A robot's cables rise through the middle of its main joint. This fixed tube keeps them apart from the joint's oil. Heights are from the underside of the base's roof, upward.

- Roof: 27.6 mm thick round its 120 mm bore, under a recess 2.4 mm deep. An O-ring, 120 × 3 mm, lies in a step at the bore's lower mouth and must be squeezed.
- The roof's underside is machined flat and free out to 135 mm from the axis.
- Reducer round the tube, with a gear that turns: 124 mm bore, from 30 to 173 mm.
- Lip seal for a 120 mm shaft, turning with the column: 180 to 192 mm. The column is lowered with its seal before the tube is pushed up from below.
- Column's opening: 126 mm, up to its deck at 202 mm.
- Movement: ±185° at up to 105°/s.
- Inside: a cable bundle about 33 mm thick, which twists and rubs.
- 500 a year.

The tube has to seal at both ends: still at the roof, rubbing at the top. A flange at its foot, 170 mm across and 8 mm thick, squeezes the O-ring and takes four M6 screws on a radius of 76 mm.

The outside is ground to 119.98 mm. That fits the roof's bore, runs 2 mm clear of the reducer and suits the seal. The lip rubs at only 0.11 m/s, but always on the same track, so C45 is induction hardened there to 55 HRC, from 174 to 194 mm. A cone 2 mm deep and 3.5 mm long at the top opens the lip as the tube is pushed in.

A wall of 5 mm leaves 110 mm inside, ample for the bundle to twist freely. The inner edges are broken by 1.5 mm so that they don't cut it. The tube ends 2 mm above the deck. It is turned from hollow bar, which saves most of the boring.

The part in CadQuery (millimetres):

```python
"""Guide tube. Z runs up from the base's foot, so the underside of the base's roof lies at z = 160."""

import cadquery as cq

roof = 160
deck = 362
tube_d = 120
SEAL_LEAD = (2, 3.5)  # depth and length of the cone that opens a seal's lip

CLEAR = {6: 6.6}
PLAY = 0.02

TUBE_BOLT_R = 76

foot = roof - 8
top = deck + 2
edge = 1.5
flange_r = TUBE_BOLT_R + 9
tube_r = (tube_d - PLAY) / 2
bore_r = (tube_d - 10) / 2
deep, long = SEAL_LEAD

# The half section (r, z), with the edges broken
profile = [
    (bore_r + edge, foot),
    (flange_r - edge, foot),
    (flange_r, foot + edge),
    (flange_r, roof - edge),
    (flange_r - edge, roof),
    (tube_r, roof),
    (tube_r, top - long),
    (tube_r - deep, top),
    (bore_r + edge, top),
    (bore_r, top - edge),
    (bore_r, foot + edge),
]

result = (
    cq.Workplane("XZ")
    .polyline(profile)
    .close()
    .revolve(360, (0, 0, 0), (0, 1, 0))
    .faces("<Z")
    .workplane(origin=(0, 0, foot))
    .polarArray(TUBE_BOLT_R, 45, 360, 4)
    .hole(CLEAR[6])
)
```
